A cleaning robot drives on two wheels, over tiles, wood, carpet and 10 mm door sills. This is the tyre.

1. It sits on an ABS rim 18 mm wide. The rim is highest, at 28.0 mm radius, 14.2 mm from its outer face, and falls by 0.6 degrees to both sides.
2. The rolling radius must be 32.5 mm, as gearing and ground clearance depend on it. The wheel arch begins at 34 mm.
3. It carries up to 14 N. At stall the motor pulls 28 N at the tread, and the tyre mustn't creep on its rim.
4. It mustn't mark floors, and must grip the edge of a sill.

Two per robot, 100,000 a year.

A stretched-on tyre could creep, and someone would have to fit 100,000 of them. I injection mould a soft TPE directly over the rim, in a grade that bonds to ABS. The bond is about 2π x 28 x 18 = 3,200 mm², so 28 N at the tread, which is 32.5 N at the rim, means about 0.01 MPa of shear.

The tyre is about 4.5 mm thick. The tread stands at 32.5 mm in the middle and 0.2 mm lower at the edges, with the corners chamfered by 0.8 mm.

For sills I cut the tread into two rows of 20 blocks, staggered by half a pitch, so that one row always offers an edge near the other row's groove. The grooves are 3.6 mm wide and 1.6 deep, and nearly 3 mm of rubber stay beneath them. Each groove runs from the middle to its own side and widens by 1 degree. The mould parts between the rows, and each half draws straight off.

The part in FreeCAD (millimetres):

```python
"""Tyre. It turns about the Z axis; the rim's outer face lies at z = -1, and its inner face at z = -19."""

import math
import FreeCAD as App
import Part
from FreeCAD import Vector


SIDES = 1, -1
PLATE = 2
DRAFT = 0.6
LEAN = math.tan(math.radians(DRAFT))
WHEEL_R = 32.5
WHEEL_WIDTH = 18
HUB_R = 28
TREAD_BLOCKS = 20
HUB_FLOOR = -13.2
Z_AXIS = Vector(0, 0, 1)


def spoke(z, r0, r1, width, r):
    """Outline of a rounded rectangle at height z, from r0 to r1 along x."""
    corners = [(r1 - r, width / 2 - r), (r0 + r, width / 2 - r), (r0 + r, r - width / 2), (r1 - r, r - width / 2)]
    arcs = [Part.makeCircle(r, Vector(x, y, z), Z_AXIS, 90 * i, 90 * (i + 1)) for i, (x, y) in enumerate(corners)]
    edges = []
    for i, arc in enumerate(arcs):
        edges.append(Part.makeLine(arcs[i - 1].Vertexes[-1].Point, arc.Vertexes[0].Point))
        edges.append(arc)
    return Part.Wire(edges)


HUB_FACE, HUB_BACK = -1, -1 - WHEEL_WIDTH


def rim_section():
    web = HUB_FLOOR - PLATE
    return [(HUB_R - (HUB_FACE - web) * LEAN, HUB_FACE), (HUB_R, web), (HUB_R - (web - HUB_BACK) * LEAN, HUB_BACK)]


middle, pitch = (HUB_FACE + HUB_BACK) / 2, 360 / TREAD_BLOCKS

# the tread's outer corners have 0.8 chamfers, measured along both edges
edge_r, chamfer = WHEEL_R - 0.2, 0.8
slope = math.hypot(0.2, WHEEL_WIDTH / 2)
dx, dz = chamfer * 0.2 / slope, chamfer * WHEEL_WIDTH / 2 / slope
section = rim_section() + [
    (edge_r - chamfer, HUB_BACK),
    (edge_r + dx, HUB_BACK + dz),
    (WHEEL_R, middle),
    (edge_r + dx, HUB_FACE - dz),
    (edge_r - chamfer, HUB_FACE),
]
points = [Vector(x, 0, z) for x, z in section]
tyre = Part.Face(Part.makePolygon(points + points[:1])).revolve(Vector(0, 0, 0), Z_AXIS, 360)

depth = WHEEL_WIDTH / 2 + 1  # runs 1 mm out past the rim's face
grow = depth * math.tan(math.radians(1))
cutters = []
for way in SIDES:  # two staggered rows of blocks
    grooves = [pitch * (k + (way > 0) / 2) for k in range(TREAD_BLOCKS)]
    r0, r1 = WHEEL_R - 1.6, WHEEL_R + 2
    groove = Part.makeLoft([
        spoke(middle, r0, r1, 3.6, 0.6),
        spoke(middle + way * depth, r0 - grow, r1 + grow, 3.6 + 2 * grow, 0.6 + grow),
    ], True, True)
    cutters += [groove.rotated(Vector(0, 0, 0), Z_AXIS, angle) for angle in grooves]

result = tyre.cut(cutters).removeSplitter()
Part.show(result)
```
